Each steered axle of a small field robot turns one of its wheels through an arm on top of the steering knuckle. This arm also passes the motion to the other wheel. Two are needed a year.

Datum: kingpin axis at the knuckle's top face; x points away from the robot's middle, y toward the wheel.
- Knuckle: two M5 threads at (12, 36) and (-12, 36). The 8 mm kingpin passes through (0, 0).
- The kingpin bush above, with a 15 mm flange, begins 4.05 mm over the knuckle.
- Drag link: M6 pin at (42, -4). Tie rod: M6 pin at (-45, -18). Both ball centres are 27.5 mm above the datum.
- With the motor stalled at full lock, the drag link pushes or pulls 660 N. The knuckle has then turned 27°, so the link lies 32° off y, leaning toward -x on the wheel's side. The tie rod reaches 550 N.
- Damp soil and dust.

The gap under the bush settles the thickness: 4 mm, no more, which leaves 0.05 mm for turning. The links pull well above the plate, so the arm is both twisted and bent. At the drag pin that is 660 N × 25.5 mm = 16.8 N m, of which 14.3 N m twist the plate beside the pin and 8.8 N m bend it. There, 5 mm from the pin's centre, the plate is 41 mm wide. The shear is 3 × 14,300 / (41 × 4²) = about 65 MPa and the bending stress 6 × 8,800 / (41 × 4²) = about 80 MPa, together worth 139 MPa.

The line through the two screws bears more, because only they hold the arm down when the links pull toward the wheel. Even with both links at full load and straight along y, that is 1,210 N × 25.5 mm = 30.9 N m. Between and beside the holes 52 - 11 = 41 mm of plate remain, so the bending stress is at most 6 × 30,900 / (41 × 4²) = about 282 MPa.

S355 yields at 355 MPa and carries that, and it twists only a third as far as aluminium of the same thickness, which keeps the steering tight. I fill the outline between both pins and the two screws as one broad web, with no narrow necks.

The plate is laser-cut. Rolled 4 mm sheet can be some 0.2 mm too thick and would jam under the bush, so it is measured and, where needed, its top is ground to 3.98 mm in an 18 mm circle round the bore before plating. The 6.2 mm pin holes and the 8 mm bore follow in a drill jig, and the bore is reamed so that the kingpin helps the two M5 screws to locate the arm. Zinc plating keeps off rust.

CAD program (OpenSCAD, mm):

```openscad
// Drag arm.

$fn = 96;

CLEAR_5 = 5.5;  // ISO 273
ARM_SCREWS = [[12, 36], [-12, 36]];
DRAG_PIN = [42, -4];
TIE_PIN = [-45, -18];
ARM_THICK = 4;

CENTRE = [[0, 0]];

eps = 0.01;

function unit(v) = v / norm(v);
function xy(c) = [c[0], c[1]];

// The points of an arc of radius r that rounds corner p, between the ways in and out.
function rounded(p, way_in, way_out, r) =
    let (
        turn = atan2(way_in[0] * way_out[1] - way_in[1] * way_out[0], way_in * way_out),
        side = sign(turn),
        back = r * tan(abs(turn) / 2),
        centre = p - way_in * back + side * r * [-way_in[1], way_in[0]],
        start = atan2(way_in[1], way_in[0]) - 90 * side,
        steps = max(1, ceil($fn * abs(turn) / 360))
    )
    [for (i = [0 : steps])
        let (angle = start + turn * i / steps)
        centre + r * [cos(angle), sin(angle)]];

// A face through the corners; the third number rounds that corner.
module outline(corners) {
    n = len(corners);
    polygon([
        for (k = [0 : n - 1])
            let (
                p = xy(corners[k]),
                way_in = unit(p - xy(corners[(k + n - 1) % n])),
                way_out = unit(xy(corners[(k + 1) % n]) - p)
            )
            each rounded(p, way_in, way_out, corners[k][2])
    ]);
}

// Holes that go through at the spots.
module hole(d, depth, spots) {
    for (spot = spots)
        translate([spot[0], spot[1], -eps])
            cylinder(d = d, h = depth + 2 * eps);
}

driven = true;

tie = [[20, 44, 5], [-20, 44, 5], [-58, -12, 9], [-49, -32, 9]];
drag = driven ? [[-8, -15, 20], [52, -20, 9], [52, 4, 9]] : [[12, -12, 12], [20, 26, 10]];

difference() {
    linear_extrude(height = ARM_THICK)
        outline(concat(tie, drag));
    hole(8, ARM_THICK, CENTRE);
    hole(CLEAR_5, ARM_THICK, ARM_SCREWS);
    hole(6.2, ARM_THICK, driven ? [TIE_PIN, DRAG_PIN] : [TIE_PIN]);
}
```
